When a hoisted load touches the ground, its line goes slack and the turns on the drum spring outward. This part keeps them in place on a small winch.

Datum: the drum's axis, and the inner face of the steel plate in front of the drum.
- The line is 3 mm thick. It lies between two flanges of 39 mm radius, which stand 1.3 to 4.8 mm and 25.8 to 30.3 mm from the plate.
- A worm wheel's teeth begin 34.8 mm from the plate. Slack line must not reach them.
- The line leaves downward, and passes just outside the flanges' rim between about 26° and 63° under the level.
- Other parts leave a radius of 43 mm free round the axis.
- It carries only slack line. The winch is damp and outdoors.
- Two per winch, 120 a year.

What matters is the gap at the flanges' rims: it must be too small for a 3 mm line. An open ring of 40 mm inside radius leaves 1 mm, a third of the line.

- **Width:** 28 mm from the plate. That covers the outer flange and the line's bed, and laps a little over 2 mm onto the inner flange. The teeth begin almost 7 mm further on.
- **Mouth:** open from 22° to 70° under the level, a few degrees more than the line needs at either end.
- **Thickness:** 2 mm, so the outside radius is 42 mm, inside the 43 mm that is free.

It is a plain laser-cut strip of S235, rolled to 312° of a circle. With no holes or ears, the same piece serves both drums by turning it. One edge stands on the plate and is welded there, and it is galvanised with the frame.

The model, in build123d:

```python
"""Rope guard. Shuts the bed in, a third of a rope off both flanges: slack turns can't ride over them, or reach the teeth.
The mouth is drawn from 0 to 48 degrees under +X. Seen with +Z toward the viewer, +X is turned to 22 degrees under the level on the drum whose line leaves on the right, and to 70 degrees under the level, on the left, on the drum whose line leaves there."""

from build123d import *

def outline(points, plane=Plane.XY):
    """A sketch through (u, v) corners; a third number rounds that corner."""
    face = Face(Wire.make_polygon([p[:2] for p in points]))
    for u, v, radius in (p for p in points if len(p) == 3):
        face = face.fillet_2d(radius, [face.vertices().sort_by_distance((u, v, 0))[0]])
    return plane * face


def half_section(points):
    """The (radius, z) section of a round piece."""
    return outline(points, Plane.XZ)


DRUM_FLANGE_R = 39
KEEPER_R, KEEPER_T, KEEPER_W, KEEPER_MOUTH = DRUM_FLANGE_R + 1, 2, 28, (22, 70)  # the rope leaves its guard between these angles under the level

low, high = KEEPER_MOUTH
with BuildPart() as piece:
    revolve(half_section([(KEEPER_R, 0), (KEEPER_R + KEEPER_T, 0), (KEEPER_R + KEEPER_T, KEEPER_W), (KEEPER_R, KEEPER_W)]), Axis.Z, 360 - high + low)

result = piece.part
```
